Load bed for a toy mining truck. A child tips it 60 degrees by hand to pour out 0.5 kg of blocks. Datum: x from the centre line, y rearward, z up from the floor under the front axle.

- Hinge: 4 mm pin at y 262, z 122, in deck lugs from x ±27 outward, which rise from the deck's top at z 104 to z 129. Each lug has a slot, 4.2 mm wide at its narrowest, centred on x ±32.7.
- Stop at 60 degrees: in each slot, a bridge's underside from (y 241.2, z 120.0) to (251.6, 126.2).
- Tipping must push a 4.4 mm plunger at x 24.5, y 263, top z 113, down by about 1.5 mm.
- Front rest: pad at z 131, x ±20, y 87 to 133.
- Levers beside the pad, back to y 122, reach z 127, or z 131 when lifted, and need finger room above.
- A mudguard at y 139 to 151 reaches z 128.
- The cab roof ends at y 52, z 167; the bed should shelter its rear.

Limits: 250 mm wide, top at z 280. 100,000 a year.

Polypropylene suits a part that gets dropped, stood on and filled with blocks: it bends before it breaks. The bed is injection moulded with 2.2 mm walls, and ribs stiffen the sides.

A trough in the middle goes down to z 131 and sits on the pad; the wide floor beside it stays at z 150, clear of the mudguard. The trough's rear end rises at 28 degrees, so at full tip it still falls 32 degrees and empties. Under the front wall the floor is cut back on a slope, which leaves 39 mm above the levers' rear edge, and 35 mm when they are lifted. A canopy runs forward to y 50, over the end of the cab roof, and gives the child a lip to lift.

Two inner lugs carry the hinge. Their round edge is centred 1.7 mm behind the pin, so a 60-degree tip lowers it by 1.7 × sin 60° = 1.5 mm onto the plunger. Beside them two toes swing in the deck's slots and meet the bridges.

CAD program (CadQuery, mm):

```python
"""Bed."""

import math
import cadquery as cq

DRAFT = 1
FINE_DRAFT = 0.6
FRAME_TOP = 104
BED_WALL, BED_DRAFT = 2.2, FINE_DRAFT
BED_HALF, CAP_HALF, BED_TOP, BED_FLOOR, BED_FRONT, BED_REAR = 91.5, 93, 250, 150, 96, 296
BED_CHAMFER = (205, 132)  # the slope under the front wall runs from this z down to the wide floor at this y
TROUGH_Z, TROUGH_HALF, TROUGH_LEAN, TROUGH_FLARE, TROUGH_HEEL = 131, 41, 16, 4.4, 256  # the heel slopes 32 degrees down when the bed is tipped
CANOPY_Z = 211
BED_RIM = [(50, CANOPY_Z), (50.1, 215, 2), (82, 243, 3), (100, 243.5), (142, BED_TOP, 8), (291, 187.4, 4), (294, 180)]
BED_SKIRT = [BED_RIM[-1], (289, 182), (141, 244), (108, 238), (BED_FRONT + 1, CANOPY_Z), (50, CANOPY_Z)]
LEDGE, LEDGE_HEIGHT, LEDGE_R = (73, 103, 47, 78), 7.5, 14
BLISTER, BLISTER_R = (68, 83, 246), 9
BED_RIBS = (150, 185, 220, 255)
HINGE_Y = 262
HINGE_Z = 122
HINGE_PIN_D = 4
BED_LUG_X, DECK_LUG_X, LUG_THICK, CAM_R, CAM_THROW, RUNNER_LEAN = 24.5, 28.7, 4, 9, 1.7, 10
TOE_X = DECK_LUG_X + LUG_THICK
TOE_FRONT = 9
TOE_REAR = 11.5
TOE_DROP = 17.3


def slope(degrees):
    return math.tan(math.radians(degrees))


SIDES = (-1, 1)


def outline(*corners, inset=0):
    """A face through corners (x, y) or (x, y, radius), its edges moved inward by inset."""
    points, radii = [cq.Vector(c[0], c[1], 0) for c in corners], [c[2] if len(c) > 2 else 0 for c in corners]
    if sum(a.cross(b).z for a, b in zip(points, points[1:] + points[:1])) < 0:
        points, radii = points[::-1], radii[::-1]
    runs = []
    for k, (point, radius) in enumerate(zip(points, radii)):
        come, go = (point - points[k - 1]).normalized(), (points[(k + 1) % len(points)] - point).normalized()
        turn = math.atan2(come.cross(go).z, come.dot(go))
        inward = cq.Vector(0, 0, 1).cross(come + go).normalized()
        point = point + inward * (inset / math.cos(turn / 2))
        radius = max(radius - math.copysign(1, turn) * inset, 0) if radius else 0
        leg, rise = radius * abs(math.tan(turn / 2)), radius * (1 / math.cos(turn / 2) - 1)
        runs.append([point - come * leg, point + inward * math.copysign(rise, turn), point + go * leg] if radius else [point])
    edges = []
    for run, following in zip(runs, runs[1:] + runs[:1]):
        if len(run) > 1:
            edges.append(cq.Edge.makeThreePointArc(*run))
        if (run[-1] - following[0]).Length > 1e-6:
            edges.append(cq.Edge.makeLine(run[-1], following[0]))
    return cq.Face.makeFromWires(cq.Wire.assembleEdges(edges))


def pad(x0, x1, y0, y1, radius=0, inset=0):
    return outline((x0, y0, radius), (x1, y0, radius), (x1, y1, radius), (x0, y1, radius), inset=inset)


def spot(x, y, width, length, radius=0, inset=0):
    return pad(x - width / 2, x + width / 2, y - length / 2, y + length / 2, radius, inset)


def draw(face, z0, z1, draft=DRAFT, on="XY"):
    """Extrudes the face from level z0 to z1, narrowing by the draft."""
    feature = cq.Solid.extrudeLinear(face, cq.Vector(0, 0, abs(z1 - z0)), draft)
    if z1 < z0:
        feature = feature.mirror("XY")
    place = cq.Location(cq.Plane.named(on)) * cq.Location(cq.Vector(0, 0, z0))
    return cq.Workplane(obj=feature.moved(place))


def across(face, x0, x1, draft=0):
    """Extrudes a side profile (y, z) from x0 to x1."""
    return draw(face, x0, x1, draft, "YZ")


def toe_edge(depth):
    """The point (y, z) of a stop toe's front edge that lies depth under the hinge."""
    return HINGE_Y + depth * slope(DRAFT) - TOE_FRONT, HINGE_Z - depth


def tub_form(inset):
    """The bed's wide tub and the trough under it, open above and behind."""
    top, rear = BED_TOP + 10, BED_REAR + 20
    front = (BED_FRONT - 0.3, top + 10)
    knee = BED_FRONT - 0.3 + (top + 10 - BED_CHAMFER[0]) * slope(DRAFT)
    tub = draw(
        pad(-BED_HALF - 0.1, BED_HALF + 0.1, BED_FRONT - 20, rear, inset=inset), top, BED_FLOOR + inset, draft=BED_DRAFT
    ).intersect(
        across(
            outline(
                front, (knee, BED_CHAMFER[0]), (BED_CHAMFER[1], BED_FLOOR), (BED_CHAMFER[1] + 6, BED_FLOOR - 9), (rear + 9, BED_FLOOR - 9),
                (rear + 9, top + 10), inset=inset,
            ),
            -100, 100,
        )
    )
    toe = BED_FRONT - 0.3 + (top + 10 - TROUGH_Z) * slope(DRAFT)
    heel = (TROUGH_HEEL + (BED_REAR - 4 - TROUGH_HEEL) * 1.5, TROUGH_Z + (BED_FLOOR - TROUGH_Z) * 1.5)
    trough = across(
        outline(front, (toe, TROUGH_Z, 4), (TROUGH_HEEL, TROUGH_Z, 6), heel, (BED_CHAMFER[1] + 40, heel[1]), (BED_FRONT + 20, top + 10), inset=inset),
        -100, 100,
    )
    for side in SIDES:
        outward = cq.Vector(side, -slope(TROUGH_FLARE), -slope(TROUGH_LEAN)).normalized()
        wall = cq.Plane(
            cq.Vector(side * TROUGH_HALF, toe, TROUGH_Z) - outward * inset, cq.Vector(0, 0, 1).cross(outward), outward * -1
        )
        trough = trough.intersect(cq.Workplane(wall).rect(1000, 1000).extrude(500))
    trough = trough.intersect(cq.Workplane("XY").rect(1000, 1000).extrude(BED_CHAMFER[0] + 15))
    return tub.union(trough)


def above_bed():
    """All that lies over the rim and behind the tail."""
    ahead, behind, low, high = BED_RIM[0][0] - 0.5, BED_REAR + 40, BED_FLOOR - 20, BED_TOP + 30
    return outline(*BED_RIM, (BED_REAR, BED_FLOOR + BED_WALL), (BED_REAR, low), (behind, low), (behind, high), (ahead, high), (ahead, CANOPY_Z))


def canopy_room(inset):
    """The hollow under the canopy and its corner ledges."""
    room = across(
        outline((BED_RIM[0][0], CANOPY_Z - 9), *BED_RIM[1:4], (BED_FRONT + 9, BED_RIM[3][1]), (BED_FRONT + 9, CANOPY_Z - 9), inset=inset), -100, 100
    ).intersect(
        draw(pad(-CAP_HALF, CAP_HALF, BED_RIM[0][0] - 9, BED_FRONT + inset + 0.2, inset=inset), CANOPY_Z, BED_TOP, BED_DRAFT)
    )
    for side in SIDES:
        room = room.union(draw(ledge_outline(side, inset), CANOPY_Z, CANOPY_Z + LEDGE_HEIGHT - inset))
    return room


def ledge_outline(side, inset=0):
    x0, x1, y0, y1 = LEDGE
    return outline((side * x0, y0, 4), (side * x1, y0, LEDGE_R), (side * x1, y1, 4), (side * x0, y1, 4), inset=inset)


def blister(side, inset):
    x0, x1, y = BLISTER
    ends = (side * (x0 + inset), side * (x1 - inset))
    profile = outline(
        (ends[0], 0), (ends[0] + side * 0.8, BLISTER_R - inset, 3 - inset), (ends[1] - side * 0.8, BLISTER_R - inset, 3 - inset), (ends[1], 0)
    )
    form = cq.Solid.revolve(profile, 360, cq.Vector(0, 0, 0), cq.Vector(1, 0, 0))
    return cq.Workplane(obj=form.moved(cq.Location(cq.Vector(0, y, BED_FLOOR - 1)))).intersect(
        cq.Workplane("XY", origin=(0, 0, BED_FLOOR)).rect(1000, 1000).extrude(100)
    )


cam_y = HINGE_Y + CAM_THROW

# Tub with ribs under the rim
bed = tub_form(0)
for side in SIDES:
    for y in BED_RIBS:
        bed = bed.union(draw(spot(side * (BED_HALF - 0.4), y, 3, 11), BED_TOP, BED_FLOOR + 8, draft=BED_DRAFT))
bed = bed.cut(across(above_bed(), -110, 110))

# Canopy, which runs on as the rim of both sides, and its corner ledges
canopy = across(outline(*BED_RIM, *BED_SKIRT[1:-1]), -100, 100).intersect(
    draw(pad(-CAP_HALF - 0.4, CAP_HALF + 0.4, 0, BED_REAR + 20), BED_RIM[-1][1] - 7, BED_TOP + 1, BED_DRAFT)
)
bed = bed.union(canopy)
for side in SIDES:
    ledge = draw(ledge_outline(side), CANOPY_Z, CANOPY_Z + LEDGE_HEIGHT).faces(">Z").edges().fillet(2.5)
    bed = bed.union(ledge)

# Hinge lugs, whose eccentric edge presses the plunger and runs on under the floor, and beside them the stop toes
foot, top = HINGE_Z - CAM_R, BED_FLOOR + 1
heel, nose = cam_y + CAM_R * slope(45 - RUNNER_LEAN / 2), cam_y - CAM_R * slope(RUNNER_LEAN / 2)
runner = nose - (TROUGH_Z + 1 - foot) / slope(RUNNER_LEAN)
lug = outline((runner, top), (runner, TROUGH_Z + 1), (nose, foot, CAM_R), (heel, foot, CAM_R), (heel + (top - foot) * slope(RUNNER_LEAN), top))
toe = outline(
    toe_edge(HINGE_Z - top), (*toe_edge(TOE_DROP), 0.8), (HINGE_Y - 1, HINGE_Z - TOE_DROP, 3), (HINGE_Y + TOE_REAR, HINGE_Z - 5, 10),
    (HINGE_Y + TOE_REAR + 1, top),
)
hinge_pin = cq.Workplane("YZ", origin=(0, HINGE_Y, HINGE_Z)).circle((HINGE_PIN_D + 0.3) / 2).extrude(45, both=True)
for side in SIDES:
    for x, profile in ((BED_LUG_X, lug), (TOE_X, toe)):
        bed = bed.union(
            across(profile, side * 15, side * 45)
            .intersect(draw(spot(side * x, HINGE_Y, LUG_THICK + 0.4, 260), top, FRAME_TOP, FINE_DRAFT))
            .cut(hinge_pin)
        )

bed = bed.cut(tub_form(BED_WALL)).cut(canopy_room(BED_WALL))
for side in SIDES:
    bed = bed.union(blister(side, 0)).cut(blister(side, BED_WALL))

result = bed
```
